This block is the air cylinder of a two-jaw gripper and also its mount. Measure from the middle of the base, z up.

- Piston: 32 mm, air at 7 bar on either side. Its bumper lands at z 3, its top then at z 17.5; fully up, its seal reaches z 41.7 and its top z 46.4.
- Rod cover: 34 mm across, 4 mm thick, held down by the head.
- Head: flat foot at z 51, M4 threads at x ±16.5, y ±16, and a notch for a 3 mm dowel at x 24.
- Robot adapter: M5 at x ±24, y ±7 in the base; or, front and back, M5 at x ±24, z 13 and 42, with 4 mm dowels at x 0.
- Air: M5 fittings on the left at z 19 and 43, bodies 9.2 mm across.
- Magnetic switches: 4 mm round, flush, front or back, 15.4 mm apart.

We build 300 a year, for -5 to 60 °C.

Mounting threads, ports, bore and grooves lie on five sides, so I mill the block from 6061-T6 bar. The bore is honed, hard anodised and polished for the seal.

The block is 58 × 46 × 51 mm. Between the cover's seat and a switch groove 2.4 mm of wall remains; 0.7 × 17 / 2.4 gives only 5 MPa. The bore is blind with a 3 mm floor, so the base needs no second cover. A 32.6 mm relief at the floor lets the hone run out.

The upper port opens at z 43, just above the raised piston's seal. The lower port cannot go straight in, as it would open above the lowered piston. It meets a 2.5 mm drilling down to a 2 mm one at z 4.2, and both mouths have reamed seats for 3 mm balls.

Four M4 screws rise from counterbores 22.5 mm deep. The cover's seat is 4.2 mm deep, so the cover never holds the head off. 30° lead-ins protect both seals.

CAD program (build123d, mm):

```python
"""Cylinder block."""

from math import radians, tan
from build123d import *

LEAD = 0.3  # lead-in of seats and holes
TIGHT = 0.02  # interference of pressed pins
TAP_DRILL = {3: 2.5, 4: 3.3, 5: 4.2, 6: 5.0}
BLOCK_W, BLOCK_H = 58, 51
BLOCK_D = 46
BORE = 32  # as honed, coated and polished
FLOOR_T, RELIEF_D, RELIEF_W = 3, 32.6, 1.6  # closed foot of the bore, and the hone's run-out
CAP_SEAT, CAP_T = 34, 4  # seat of the rod cover
COVER_Z = BLOCK_H - CAP_T
CAP_PLAY = 0.2  # its end play; the air holds it against the head
SEAL_LEAD, SEAL_LEAD_ANGLE = 0.5, 30  # where a seal enters a bore
MOUNT_X, MOUNT_Z, MOUNT_M = 24, (13, 42), 5
MOUNT_THREAD, MOUNT_DRILL = 8, 10.5
LOCATE_D, LOCATE_DEPTH = 4, 4.5  # for ISO 2338 dowels
BASE_MOUNT_Y = 7  # adapter screws in the base
SLOT_X, SLOT_D, SLOT_MOUTH = 7.7, 4.2, 3.2  # 4 mm C-slot for magnetic switches
SLOT_Y = BLOCK_D / 2 - 2.9
PORT_Z, PORT_M = (19, 43), 5  # M5 air ports
PORT_THREAD, PORT_DRILL = 5, 9.5
DUCT_X, DUCT_D, FEED_Z, FEED_D = -21, 2.5, 4.2, 2  # drillings to the room under the piston
BALL_SEAT = 2.92
BALL_DEPTH = 3.6
TIE_X = 16.5
TIE_Y = 16
TIE_CLEAR, TIE_BORE, TIE_SEAT_Z = 4.5, 7.5, 22.5
CLOCK_X = 24
CLOCK_D = 3
CLOCK_IN = 4.5
ON_FLOOR = (Align.CENTER, Align.CENTER, Align.MIN)
HANGING = (Align.CENTER, Align.CENTER, Align.MAX)


def facing(at, out):
    """The place of a hole's mouth; out points away from the metal."""
    return Location(Plane(origin=at, z_dir=out))


def sunk(places, d, depth, lead=LEAD):
    """Holes with a lead-in."""
    with Locations(*places):
        Cylinder(d / 2, depth, align=HANGING, mode=Mode.SUBTRACT)
        if lead:
            Cone(d / 2, d / 2 + lead, lead, align=HANGING, mode=Mode.SUBTRACT)


def tapped(places, m, thread, drill):
    """Blind tapped holes: the thread at its major diameter, and the tap drill below it."""
    sunk(places, m, thread, 0.2)
    sunk(places, TAP_DRILL[m], drill, 0)
    with Locations(*places), Locations((0, 0, -drill)):
        Cone(0, TAP_DRILL[m] / 2, 0.3 * TAP_DRILL[m], align=HANGING, mode=Mode.SUBTRACT)


left = -BLOCK_W / 2
with BuildPart() as block:
    with BuildSketch():
        Rectangle(BLOCK_W, BLOCK_D)
        with GridLocations(2 * SLOT_X, 2 * SLOT_Y, 2, 2):
            Circle(SLOT_D / 2, mode=Mode.SUBTRACT)
        with GridLocations(2 * SLOT_X, BLOCK_D, 2, 2):
            Rectangle(SLOT_MOUTH, BLOCK_D - 2 * SLOT_Y, mode=Mode.SUBTRACT)
    extrude(amount=BLOCK_H)
    # Bore and seat of the rod cover, each with a lead-in for its seal
    for d, mouth, floor in ((CAP_SEAT, BLOCK_H, COVER_Z - CAP_PLAY), (BORE, COVER_Z - CAP_PLAY, FLOOR_T)):
        with Locations((0, 0, mouth)):
            Cylinder(d / 2, mouth - floor, align=HANGING, mode=Mode.SUBTRACT)
            Cone(d / 2, d / 2 + SEAL_LEAD, SEAL_LEAD / tan(radians(SEAL_LEAD_ANGLE)), align=HANGING, mode=Mode.SUBTRACT)
    with Locations((0, 0, FLOOR_T)):
        Cylinder(RELIEF_D / 2, RELIEF_W, align=ON_FLOOR, mode=Mode.SUBTRACT)
    # Mounting faces: M5 threads and dowel holes
    for side in (-1, 1):
        y = side * BLOCK_D / 2
        tapped([facing((x, y, z), (0, side, 0)) for x in (-MOUNT_X, MOUNT_X) for z in MOUNT_Z], MOUNT_M, MOUNT_THREAD, MOUNT_DRILL)
        sunk([facing((0, y, z), (0, side, 0)) for z in MOUNT_Z], LOCATE_D, LOCATE_DEPTH)
    tapped([facing((x, y, 0), (0, 0, -1)) for x in (-MOUNT_X, MOUNT_X) for y in (-BASE_MOUNT_Y, BASE_MOUNT_Y)], MOUNT_M, MOUNT_THREAD, MOUNT_DRILL)
    # Air ports and their drillings
    tapped([facing((left, 0, z), (-1, 0, 0)) for z in PORT_Z], PORT_M, PORT_THREAD, PORT_DRILL)
    sunk([facing((left, 0, z), (-1, 0, 0)) for z in (FEED_Z, PORT_Z[1])], FEED_D, BLOCK_W / 2, 0)
    sunk([facing((DUCT_X, 0, 0), (0, 0, -1))], DUCT_D, PORT_Z[0], 0)
    sunk([facing((DUCT_X, 0, 0), (0, 0, -1)), facing((left, 0, FEED_Z), (-1, 0, 0))], BALL_SEAT, BALL_DEPTH)
    # Screws and dowel to the head
    ties = [(x, y) for x in (-TIE_X, TIE_X) for y in (-TIE_Y, TIE_Y)]
    sunk([facing((x, y, 0), (0, 0, -1)) for x, y in ties], TIE_BORE, TIE_SEAT_Z)
    sunk([facing((x, y, BLOCK_H), (0, 0, 1)) for x, y in ties], TIE_CLEAR, BLOCK_H)
    sunk([facing((CLOCK_X, 0, BLOCK_H), (0, 0, 1))], CLOCK_D - TIGHT, CLOCK_IN + 0.5)

result = block.part
```
